We need 3,000 a year of the piece that closes the rear of a servo motor, dry under a robot's cover. Measured forward from its outer face, it guides a floating 32 × 9 mm bearing at 7 to 16 mm, pushed forward by wave washers 2.8 mm high with 200 N, and meets the housing at 23 mm (72 mm square, its corners fluted at 7.7 mm radius about points 30 mm each way from the shaft; spigot 63.96 × 2.5 mm; 71 mm circle: M4 threads 30° above and below the horizontal on both sides, 3 mm dowel at -60°), where a 4.4 mm cable duct arrives at x -15.2, y -30.8 from the shaft. The 14.8 mm shaft runs out through the middle. The outer face centres a resolver rim of 53.96 × 2.15 mm, which must turn for zeroing and then be clamped, takes the cover's four M5 screws at 35 × 57.5 mm, and lets out two wire bundles, 4.4 and 2.9 mm thick, near the bottom; an earth wire needs an M4 screw inside.

Bearing and resolver have to run true to each other, so both seats are turned in one A380 die casting, the second set-up centred by the first.

- **Bearing seat:** 32.01 mm, so the outer ring can slide. Its floor lies at 4.2 mm, which leaves the washers their 2.8 mm.
- **Resolver recess:** 54 mm and 2 deep, so the rim stands 0.15 proud for clamps. Four M3 threads sit at 21.5 mm each way from the shaft.
- **Wire window:** 14.5 × 7.2 mm, narrowing at 3.5 mm depth to 11 × 5.6. The 1.5 mm ledge gives a grommet something to straddle.
- **Duct pocket:** 7 mm deep, leading the duct's wires into the room.
- **Earth:** a cast pad with a bare spot face, so paint can't break the contact.

The inside is hollowed behind the flats, which keeps the walls even for casting and gives the leads room.

CAD program (FreeCAD, mm):

```python
"""Rear shield, built forward from its outer face at z = 0, with y up.

The seams, REAR_FACE and REAR_BEARING_AT are stations counted from the motor's front flange, 180 mm ahead of that face.
"""

import math
import FreeCAD as App
import Part
from FreeCAD import Vector

MOUNT_PITCH = 60
BODY, FLUTE_R, EDGE_R = 72, 7.7, 2  # the flutes are centred on the motor's mounting holes, which are in its front flange
FRONT_L, HOUSING_L, REAR_L = 44.5, 112.5, 23
FRONT_SEAM = -FRONT_L
REAR_SEAM = FRONT_SEAM - HOUSING_L
REAR_FACE = REAR_SEAM - REAR_L
TIE_CIRCLE, TIE_ANGLE, TIE_HOLE, TIE_SINK = 71, 30, 4.5, 7.5  # ISO 4762 M4
REAR_SINK_DEPTH = 4.2
SPIGOT_D = 64
RECESS_DEPTH = 2.8
DOWEL_D = 3
DOWEL_L = 8
DOWEL_IN = 5
DOWEL_PLAY = 0.1
LEAD_IN = 0.5
STOCK, CAST_R = 0.5, 0.8  # left on the die castings for machining, and their inside corners
BAY_ACROSS = 66.4
BAY_R = 2.5
REAR_BAYS = 28.6
POCKET_DRAFT = 2.5
PLATE, PLATE_T, PLATE_FLAT, PLATE_CHAMFER = 73.2, 7, 42.4, 0.6
PLATE_DRAFT, REAR_DRAFT, REAR_ROOM_DRAFT, REAR_ROOT, FLUTE_BLEND = 1.7, 1.2, 2.3, 72.2, 2.5
REAR_ROOM_D, REAR_WALL, REAR_BOSS_D, REAR_BOSS_TOP, SHAFT_HOLE_D = 58.2, 5, 40, 17, 22
REAR_BEARING, REAR_BEARING_AT = (15, 32, 9, 20.4, 20.8), -173  # 6002
WAVE_T = 0.4
WAVE_HIGH = 1.6
WAVE_WASHERS = 4  # nested: 200 N against the pinion's thrust, which is 53 N at rated and 193 N at peak torque
COVER_GRID, COVER_THREAD, COVER_DRILL = (35, 57.5), 9, 12  # M5 for the robot's cover
WINDOW_AT, WINDOW, WINDOW_R, WINDOW_DEPTH = (-5.75, -29), (14.5, 7.2), 3, REAR_WALL + 2
PASSAGE_AT, PASSAGE, PASSAGE_R, LEDGE_AT = (-5.9, -29.2), (11, 5.6), 2.6, 3.5  # the window narrows to a ledge, which the grommet straddles
DUCT_POCKET_W, DUCT_POCKET_RUN, DUCT_POCKET_DEPTH = 5, 4, 7  # leads the brake's wires from the housing's duct into the bottom bay
SCALLOP_AT, SCALLOP_R, SCALLOP_DEPTH, SCALLOP_RISE = -10.7, 10, 1.2, 0.45  # shallow dressed patch on the +x side
EARTH_AT = (26.5, 0)
EARTH_PAD_TOP = 13
EARTH_RIB = 8.8
EARTH_SPOT_D = 10
EARTH_THREAD = 7.5
EARTH_DRILL = 8.7
M3_THREAD, M3_DRILL = 6, 7.2
DUCT_AT = (-15.2, -30.8)
RESOLVER_RIM_D = 54
RESOLVER_SEAT_DEPTH = 2
CLAMP_PITCH = 43


def polar(radius, angle, z=0):
    return Vector(radius * math.cos(math.radians(angle)), radius * math.sin(math.radians(angle)), z)


def grid(x_pitch, y_pitch):
    return [Vector(i * x_pitch / 2, j * y_pitch / 2, 0) for i in (-1, 1) for j in (-1, 1)]


TIE_POINTS = [polar(TIE_CIRCLE / 2, side + way * TIE_ANGLE) for side in (0, 180) for way in (-1, 1)]
REAR_DOWEL = polar(TIE_CIRCLE / 2, TIE_ANGLE - 90)  # each shield fits one way only
COVER_POINTS = grid(*COVER_GRID)
CLAMP_ANGLES = range(45, 360, 90)
CLAMP_POINTS = [polar(CLAMP_PITCH / math.sqrt(2), angle) for angle in CLAMP_ANGLES]


def turned(points):
    """A round piece from the (diameter, z) pairs of its half section."""
    corners = [Vector(d / 2, 0, z) for d, z in points]
    half = Part.Face(Part.makePolygon(corners + corners[:1]))
    return half.revolve(Vector(0, 0, 0), Vector(0, 0, 1), 360)


def blind_hole(d, depth, core=None, core_depth=None):
    """A hole down from z = 0 with its drill point; a tapped or reamed one has its core drilled deeper."""
    core, core_depth = core or d, core_depth or depth
    step = [(d, -depth), (core, -depth)] if core < d else []
    return turned([(0, 0), (d, 0), *step, (core, -core_depth), (0, -core_depth - core / 2 * math.tan(math.radians(20)))])


def facing(shape, points, z, up=True):
    """Copies of a hole in a face at z that looks up or down."""
    turn = App.Rotation(Vector(1, 0, 0), 0 if up else 180)
    return [shape.transformed(App.Placement(Vector(p[0], p[1], z), turn).toMatrix()) for p in points]


def rounded_block(at, size, radius, high):
    """A block up from z = 0, centred on a point, with its upright edges rounded."""
    block = Part.makeBox(size[0], size[1], high, Vector(at[0] - size[0] / 2, at[1] - size[1] / 2, 0))
    return block.makeFillet(radius, [e for e in block.Edges if e.BoundBox.ZLength > high / 2])


def four_cornered(corner, z):
    """A closed wire from one corner's arcs (x, y, radius, start angle, end angle), repeated at all four and joined by lines."""
    arcs = []
    for quarter in (0, 90, 180, 270):
        turn = App.Rotation(Vector(0, 0, 1), quarter)
        for x, y, radius, start, end in corner:
            arcs.append([turn.multVec(Vector(x, y, z) + polar(radius, angle)) for angle in (start, (start + end) / 2, end)])
    edges = []
    for arc, following in zip(arcs, arcs[1:] + arcs[:1]):
        edges.append(Part.Arc(*arc).toShape())
        if (following[0] - arc[2]).Length > 1e-6:
            edges.append(Part.LineSegment(arc[2], following[0]).toShape())
    return Part.Wire(edges)


def fluted_outline(across, z=0):
    """The body's section; drafted castings grow evenly all round."""
    grown = (across - BODY) / 2
    flute = MOUNT_PITCH / 2
    near, far = flute - FLUTE_R - EDGE_R, BODY / 2 - EDGE_R
    return four_cornered([(far, near, EDGE_R + grown, 0, 90),
                          (flute, flute, FLUTE_R - grown, 270, 180),
                          (near, far, EDGE_R + grown, 0, 90)], z)


def lean(angle, depth):
    return depth * math.tan(math.radians(angle))


def octagon(across, flat, z=0):
    a, f = across / 2, flat / 2
    return [Vector(x, y, z) for x, y in ((a, -f), (a, f), (f, a), (-f, a), (-a, f), (-a, -f), (-f, -a), (f, -a))]


def drafted_octagon(across, flat, z, high, draft):
    """An octagonal plate up from z, narrowing by its draft."""
    inset = lean(draft, high)
    low = octagon(across, flat, z)
    top = octagon(across - 2 * inset, flat - 2 * inset * math.tan(math.radians(22.5)), z + high)
    sides = [[low[i - 1], low[i], top[i], top[i - 1]] for i in range(8)]
    faces = [Part.Face(Part.makePolygon(corners + corners[:1])) for corners in [low, top, *sides]]
    return Part.makeSolid(Part.makeShell(faces))


def room_outline(d, bays, inset=0, z=0):
    """A shield's room: round, with a bay behind each flat; bays is their width."""
    near, far = bays / 2 - BAY_R, BAY_ACROSS / 2 - BAY_R
    side = bays / 2 + 1
    along = math.sqrt((d / 2 + 1) ** 2 - side ** 2)
    angle = math.degrees(math.atan2(side, along))
    return four_cornered([(far, near, BAY_R - inset, 0, 90),
                          (along, side, 1 + inset, 270, 180 + angle),
                          (0, 0, d / 2 - inset, angle, 90 - angle),
                          (side, along, 1 + inset, 270 - angle, 180),
                          (near, far, BAY_R - inset, 0, 90)], z)


def room_core(d, bays, draft, depth, boss_d, boss_high, rib_high, rib):
    """A shield's room from its mouth at z = 0, round the bearing's boss and the rib on its +x side"""
    core = Part.makeLoft([room_outline(d, bays), room_outline(d, bays, lean(draft, depth), depth)], True, True)
    core = core.cut(Part.makeCone(boss_d / 2, boss_d / 2 + lean(POCKET_DRAFT, boss_high), boss_high, Vector(0, 0, depth - boss_high)))
    core = core.makeFillet(CAST_R, [e for e in core.Edges if abs(e.CenterOfMass.z - depth) < 0.001])
    start = boss_d / 2 - 3
    root, tip = rib / 2, rib / 2 - lean(POCKET_DRAFT, rib_high)
    corners = [Vector(start, y, z) for y, z in ((-root, depth), (root, depth), (tip, depth - rib_high), (-tip, depth - rib_high))]
    return core.cut(Part.Face(Part.makePolygon(corners + corners[:1])).extrude(Vector(BODY / 2 - start, 0, 0)))


def flute_blend(across, flat, taper, flute_r, radius):
    """A low plinth on z = 0, by which the flutes run out into a flange."""
    blend = drafted_octagon(across, flat, 0, radius, taper)
    for point in grid(MOUNT_PITCH + 20, MOUNT_PITCH + 20):
        flute = rounded_block(point, (20 + 2 * flute_r, 20 + 2 * flute_r), flute_r, 2 * radius)
        flute = flute.makeFillet(radius, [e for e in flute.Edges if abs(e.CenterOfMass.z) < 0.001])
        blend = blend.cut(flute)
    return blend


WAVE_FLOOR = REAR_BEARING_AT - REAR_FACE - WAVE_HIGH - WAVE_T * (WAVE_WASHERS - 1)


def rear_casting():
    """The rear shield's casting, solid where its bore and holes are machined."""
    mouth, boss_top, pad_top = REAR_L + STOCK, REAR_BOSS_TOP + STOCK, EARTH_PAD_TOP + STOCK
    casting = drafted_octagon(PLATE, PLATE_FLAT, -STOCK, PLATE_T + STOCK, PLATE_DRAFT)
    body = Part.makeLoft([fluted_outline(REAR_ROOT, PLATE_T), fluted_outline(REAR_ROOT - 2 * lean(REAR_DRAFT, mouth - PLATE_T), mouth)], True, True)
    casting = casting.fuse(body).removeSplitter()
    blend = flute_blend(BODY - 1, PLATE_FLAT + 0.4, 10, FLUTE_R, FLUTE_BLEND)
    casting = casting.fuse(blend.translated(Vector(0, 0, PLATE_T))).removeSplitter()
    room = room_core(REAR_ROOM_D, REAR_BAYS, REAR_ROOM_DRAFT, mouth - REAR_WALL, REAR_BOSS_D, boss_top - REAR_WALL, pad_top - REAR_WALL, EARTH_RIB)
    return casting.cut(facing(room, [(0, 0)], mouth, up=False)[0])


REAR_BORE = [(SPIGOT_D + 2 * LEAD_IN, REAR_L), (SPIGOT_D, REAR_L - LEAD_IN), (SPIGOT_D, REAR_L - RECESS_DEPTH), (REAR_BOSS_D + 4, REAR_L - RECESS_DEPTH), (REAR_BOSS_D + 4, REAR_BOSS_TOP),
             (REAR_BEARING[1] + 2 * LEAD_IN, REAR_BOSS_TOP), (REAR_BEARING[1] + 0.01, REAR_BOSS_TOP - LEAD_IN), (REAR_BEARING[1] + 0.01, WAVE_FLOOR), (SHAFT_HOLE_D, WAVE_FLOOR)]
RESOLVER_SEAT = [(RESOLVER_RIM_D + 0.8, 0), (RESOLVER_RIM_D, 0.4), (RESOLVER_RIM_D, RESOLVER_SEAT_DEPTH), (SHAFT_HOLE_D, RESOLVER_SEAT_DEPTH)]
SCALLOP_PATH = [Vector(PLATE / 2 - SCALLOP_DEPTH + SCALLOP_R + SCALLOP_RISE * z / REAR_L, SCALLOP_AT, z) for z in (0, REAR_L)]

shield = rear_casting()
shield = shield.common(turned([(2 * PLATE, REAR_L), *REAR_BORE, *RESOLVER_SEAT[::-1], (2 * PLATE, 0)])).removeSplitter()
outer_face = min(shield.Faces, key=lambda f: f.CenterOfMass.z)
shield = shield.makeChamfer(PLATE_CHAMFER, outer_face.OuterWire.Edges)

shield = shield.cut(Part.makeLoft([Part.Wire(Part.makeCircle(SCALLOP_R, point)) for point in SCALLOP_PATH], True, True))
shield = shield.cut(rounded_block(WINDOW_AT, WINDOW, WINDOW_R, LEDGE_AT))
shield = shield.cut(rounded_block(PASSAGE_AT, PASSAGE, PASSAGE_R, WINDOW_DEPTH))

start = Vector(DUCT_AT[0], DUCT_AT[1], REAR_L)
end = start + Vector(DUCT_POCKET_RUN, 0, 0)
across, along = Vector(0, DUCT_POCKET_W / 2, 0), Vector(DUCT_POCKET_W / 2, 0, 0)
slot = Part.Wire([
    Part.LineSegment(start - across, end - across).toShape(),
    Part.Arc(end - across, end + along, end + across).toShape(),
    Part.LineSegment(end + across, start + across).toShape(),
    Part.Arc(start + across, start - along, start - across).toShape(),
])
shield = shield.cut(Part.Face(slot).extrude(Vector(0, 0, -DUCT_POCKET_DEPTH)))

tie_hole = turned([(0, 0), (TIE_SINK, 0), (TIE_SINK, -REAR_SINK_DEPTH), (TIE_HOLE, -REAR_SINK_DEPTH), (TIE_HOLE, -REAR_L), (0, -REAR_L)])
holes = facing(tie_hole, TIE_POINTS, 0, up=False)
holes += facing(blind_hole(5, COVER_THREAD, 4.2, COVER_DRILL), COVER_POINTS, 0, up=False)
holes += facing(blind_hole(3, M3_THREAD, 2.5, M3_DRILL), CLAMP_POINTS, 0, up=False)
holes += facing(blind_hole(4, EARTH_THREAD, 3.3, EARTH_DRILL), [EARTH_AT], EARTH_PAD_TOP)
holes.append(Part.makeCylinder(EARTH_SPOT_D / 2, 1, Vector(*EARTH_AT, EARTH_PAD_TOP)))  # bare spot face for the earth ring
holes += facing(blind_hole(DOWEL_D + DOWEL_PLAY, DOWEL_L - DOWEL_IN + 1), [REAR_DOWEL], REAR_L)
for hole in holes:
    shield = shield.cut(hole)

result = shield.removeSplitter()
Part.show(result)
```
